The lid of a benchtop crimping machine keeps hands off its 230 V wiring and lifts off for service. Datum, in mm: x from the chassis's middle, y back from the panel's crease, z from the bench.

- Chassis: 287 wide, underside z 10, rear edge y 158.5. From a crease at z 33 its panel runs back, at 9° upward to z 108.8 and at 5° downward.
- M3 threads: sides y/z 17/91.5, 33.5/15, 128/15; rear x/z 115/17, −129/17.
- Handle: M4 screws at x 71.5, y 33 and 141 run into a bracket underneath, and the bracket bears the machine's 12 kg.
- Sockets on the left, fitted first: y 47 to 83, up to z 87. The chassis wall that holds them spans y 22 to 87, up to z 92.
- The motor's fan draws air from the left at y 111, z 59.
- Added later: 12 mm angles in the rear corners, an earth tab at x −129, y 140.
- Yearly need: 1,500.

The handle's screws pass through the lid into the bracket, so the lid carries no weight and 1.2 mm sheet is enough. Top, sides and back are one blank of DC01, laser-cut and bent three times, which needs no tool of its own. Powder coating follows once the angles and earth tab are welded in, with the tab's blade masked: it must stay bare to earth the lid.

Outside it is 290 mm wide. Less two walls of 1.2 mm and the 287 mm chassis, that leaves 0.3 mm on each side, so it slides down without scraping. The side walls' front edges follow the panel's two slopes. The back wall meets the sides at 0.2 mm seams.

The sockets are already in place when the lid comes down, so their notch is open at the bottom. It is 38 mm wide, 1 mm more than the sockets on each side, and reaches z 89. The chassis wall behind overlaps it by 3 mm at the rear and top and by 24 mm in front, which closes the gaps round the sockets.

The fan breathes through 61 holes of 4 mm, which is 61 × 12.57 = 767 mm² of free area. Holes of that size keep fingers out.

The part in CadQuery (millimetres):

```python
"""Cover."""

import math
import cadquery as cq

CASE_W, CASE_D, CASE_H, FOOT_H = 290, 160, 100, 10
CASE_RIGHT = 30
CASE_MID = CASE_RIGHT - CASE_W / 2
CASE_TOP = FOOT_H + CASE_H
COVER_T = 1.2
BEND_R = 1.2
CREASE_Z, PANEL_LEAN, APRON_LEAN = 33, 9, 5
COVER_SCREWS = [(17, 91.5), (33.5, 15), (128, 15)]  # y, z on each side
BACK_SCREWS = [(x, 17) for x in (0, -244)]
SOCKET_Y = 65
SOCKET_WALL_W = 44
SOCKET_WALL_TOP = 92
SOCKET_LAP = 3
VENT_HOLE, VENT_PITCH, VENT_RINGS = 4, 5.5, 4  # the motor's air comes in here
CORNER_SEAM = 0.2
HANDLE_AT = (-43.5, 87)
HANDLE_PITCH = 108
HANDLE_SCREW = 4
CRANK_Y = 93
CRANK_Z = 59
MOTOR_OFFSET = 18
MOTOR_AXIS = (CRANK_Y + MOTOR_OFFSET, CRANK_Z)
CLEAR = {2: 2.4, 3: 3.4, 4: 4.5, 5: 5.5, 6: 6.6}
UP = (True, True, False)


def tan(angle):
    return math.tan(math.radians(angle))


def front(z, out=0):
    """The point (y, z) of the front wall's outer face at height z, or that far before it."""
    return ((z - CREASE_Z) * tan(PANEL_LEAN if z > CREASE_Z else -APRON_LEAN) - out, z)


def flange(length):
    """The back flange with its bend, from the top sheet down to the foot."""
    return (
        cq.Workplane("YZ")
        .moveTo(CASE_D, FOOT_H)
        .lineTo(CASE_D, CASE_TOP - corner)
        .tangentArcPoint((CASE_D - corner, CASE_TOP), relative=False)
        .lineTo(CASE_D - 2 * COVER_T - BEND_R, CASE_TOP)
        .lineTo(CASE_D - 2 * COVER_T - BEND_R, CASE_TOP - COVER_T)
        .lineTo(CASE_D - corner, CASE_TOP - COVER_T)
        .tangentArcPoint((CASE_D - COVER_T, CASE_TOP - corner), relative=False)
        .lineTo(CASE_D - COVER_T, FOOT_H)
        .close()
        .extrude(length / 2, both=True)
    )


def flange_room(length):
    """What a sheet gives up for that flange, with a relief at each end."""
    return cq.Workplane("XY", origin=(0, CASE_D, CASE_TOP - COVER_T)).box(
        length + 2 * COVER_T, 2 * (1.5 * COVER_T + BEND_R), COVER_T, centered=UP
    )


half, corner = CASE_W / 2, COVER_T + BEND_R
brow = front(CASE_TOP - corner)

# top and sides, bent from one sheet
base = cq.Workplane("XY", origin=(0, 0, FOOT_H))
inside = (
    base.box(CASE_W - 2 * COVER_T, CASE_D, CASE_H - COVER_T, centered=(True, False, False))
    .edges("|Y and >Z")
    .fillet(BEND_R)
)
cover = (
    base.box(CASE_W, CASE_D, CASE_H, centered=(True, False, False))
    .edges("|Y and >Z")
    .fillet(corner)
    .cut(inside)
)
side = [front(FOOT_H), (CASE_D, FOOT_H), (CASE_D, CASE_TOP), (brow[0], CASE_TOP), brow, front(CREASE_Z)]
cover = cover.intersect(
    cq.Workplane("YZ").polyline(side).close().extrude(half, both=True).edges("|X and <Z").fillet(1.5)
)

# back wall
flange_w = CASE_W - 2 * (corner + COVER_T)
cover = cover.cut(flange_room(flange_w)).union(flange(flange_w))
cover = cover.union(
    cq.Workplane("XY", origin=(0, CASE_D - COVER_T / 2, FOOT_H)).box(
        CASE_W - 2 * (COVER_T + CORNER_SEAM), COVER_T, CASE_H - corner - COVER_T, centered=UP
    )
)

# screw holes
cover = cover.cut(
    cq.Workplane("YZ").pushPoints(COVER_SCREWS).circle(CLEAR[3] / 2).extrude(half, both=True)
)
cover = cover.cut(
    cq.Workplane("XZ", origin=(0, CASE_D, 0))
    .pushPoints([(x - CASE_MID, z) for x, z in BACK_SCREWS])
    .circle(CLEAR[3] / 2)
    .extrude(COVER_T)
)
cover = cover.cut(
    cq.Workplane("XY", origin=(HANDLE_AT[0] - CASE_MID, HANDLE_AT[1], CASE_TOP))
    .pushPoints([(0, -HANDLE_PITCH / 2), (0, HANDLE_PITCH / 2)])
    .circle(CLEAR[HANDLE_SCREW] / 2)
    .extrude(-COVER_T)
)

# notch for the sockets and round vent
cover = cover.cut(
    cq.Workplane("YZ", origin=(-half, SOCKET_Y, 0))
    .rect(SOCKET_WALL_W - 2 * SOCKET_LAP, 2 * (SOCKET_WALL_TOP - SOCKET_LAP))
    .extrude(COVER_T)
    .edges("|X")
    .fillet(3)
)
vent = cq.Workplane("YZ", origin=(-half, *MOTOR_AXIS))
cover = cover.cut(vent.circle(VENT_HOLE / 2).extrude(COVER_T))
for ring_no in range(1, VENT_RINGS + 1):
    cover = cover.cut(
        vent.polarArray(ring_no * VENT_PITCH, 0, 360, 6 * ring_no).circle(VENT_HOLE / 2).extrude(COVER_T)
    )

result = cover
```
